Forty-four of these sheets make the rotor core of a small two-pole motor, so 44 million are needed a year. The core turns at 16,000 rpm inside magnets of 12 mm inner radius and 28 mm length, which should overhang it at both ends, and is pressed on a shaft knurl of 3.3 mm mean size that takes 0.23 N m. It carries three coils 120° apart, each 27 turns of 0.6 mm wire laid in through the slot mouth over a 0.7 mm liner, and each pulling outward with about 70 N at speed; the sheets must hold together as a stack before they reach the shaft.

The flux goes through 267 cycles a second, so the sheet is 0.5 mm coated M400-50A. Forty-four make 22 mm, which leaves 3 mm of magnet beyond each end. At this volume a progressive die blanks the sheets and stacks them.

The 11.5 mm radius leaves a 0.5 mm air gap. Each tooth is 4.7 mm wide and ends in a shoe of 100°. The slot mouth is about 3.7 mm, or 3.5 with the liner, which is ample for the wire. The shoe grows from 0.7 mm at its tip to about 2 mm at the tooth, because it holds the coil in.

A 3 mm radius at the slot's bottom leaves 1.6 mm of steel round the 3.2 mm bore.

Three half-sheared pegs, 1.5 mm across and 0.25 high, press 0.02 tight into pits in the next sheet and lock the stack. But with pegs on all 44 sheets, the first sheet of each core would also lock into the core before it in the die, and the cores would not part. So the first sheet has three 1.48 mm holes right through in place of the pegs and pits, and they take its neighbour's pegs just as tight. The die has punches for them that pierce only one sheet in 44. The program builds this sheet as `first_sheet` and the other 43 as `result`.

The part in FreeCAD (millimetres):

```python
"""Lamination."""

import FreeCAD as App
import Part
from FreeCAD import Vector
from math import atan2, cos, degrees, hypot, radians, sin

CORE_BORE = 3.2
TEETH = 3
SHEET_T = 0.5
CORE_R, TOOTH_W, SLOT_RADII = 11.5, 4.7, (0.5, 3, 0.5)
SHOE_SEAT, SHOE_LEAN, SHOE_ARC, SHOE_TIP_R = 9.5, 22, 100, 0.3  # the shoes thicken toward the tooth, as they carry the coils at speed
PEG_R = 9.5
PEG_D = 1.5
PEG_H = 0.25
PEG_PRESS = 0.02


def polar(r, angle):
    return Vector(r * cos(radians(angle)), r * sin(radians(angle)), 0)


def lamination_outline():
    """The star with sharp corners, drawn tooth by tooth from one slot's hub corner to the next."""
    y, lean = TOOTH_W / 2, radians(SHOE_LEAN)
    x = (SHOE_SEAT - y * sin(lean)) / cos(lean)
    # radius and angle from the middle of the tooth
    hub = (y / sin(radians(180 / TEETH)), 180 / TEETH)
    root = (hypot(x, y), degrees(atan2(y, x)))
    tip = (SHOE_SEAT / cos(radians(SHOE_ARC / 2) - lean), SHOE_ARC / 2)
    rim = (CORE_R, SHOE_ARC / 2)

    edges = []
    for k in range(TEETH):
        middle = k * 360 / TEETH
        rising = [polar(r, middle - angle) for r, angle in (hub, root, tip, rim)]
        falling = [polar(r, middle + angle) for r, angle in (rim, tip, root, hub)]
        edges += Part.makePolygon(rising).Edges
        edges.append(Part.Arc(rising[-1], polar(CORE_R, middle), falling[0]).toShape())
        edges += Part.makePolygon(falling).Edges
    return Part.Wire(edges)


def axis_distance(edge):
    center = edge.CenterOfMass
    return hypot(center.x, center.y)


def upright_edges(shape, r_min, r_max):
    return [
        e for e in shape.Edges
        if e.BoundBox.ZLength > SHEET_T / 2 and r_min < axis_distance(e) < r_max
    ]


star = Part.Face(lamination_outline()).extrude(Vector(0, 0, SHEET_T))
# hub corners of the slots
star = star.makeFillet(SLOT_RADII[1], upright_edges(star, 0, 5))
# corners between the teeth and their shoes
star = star.makeFillet(SLOT_RADII[0], upright_edges(star, 9.55, 10))
# shoe tips
star = star.makeFillet(SHOE_TIP_R, upright_edges(star, 10, CORE_R + 1))

bore = Part.makeCylinder(CORE_BORE / 2, SHEET_T)
peg_centers = [polar(PEG_R, k * 360 / TEETH) for k in range(TEETH)]
pegs = [Part.makeCylinder(PEG_D / 2, SHEET_T + PEG_H, c) for c in peg_centers]
peg_seats = [Part.makeCylinder((PEG_D - PEG_PRESS) / 2, PEG_H, c) for c in peg_centers]

# the 43 sheets after the first of each core
result = star.cut(bore).multiFuse(pegs).removeSplitter().cut(peg_seats).removeSplitter()
Part.show(result)
```
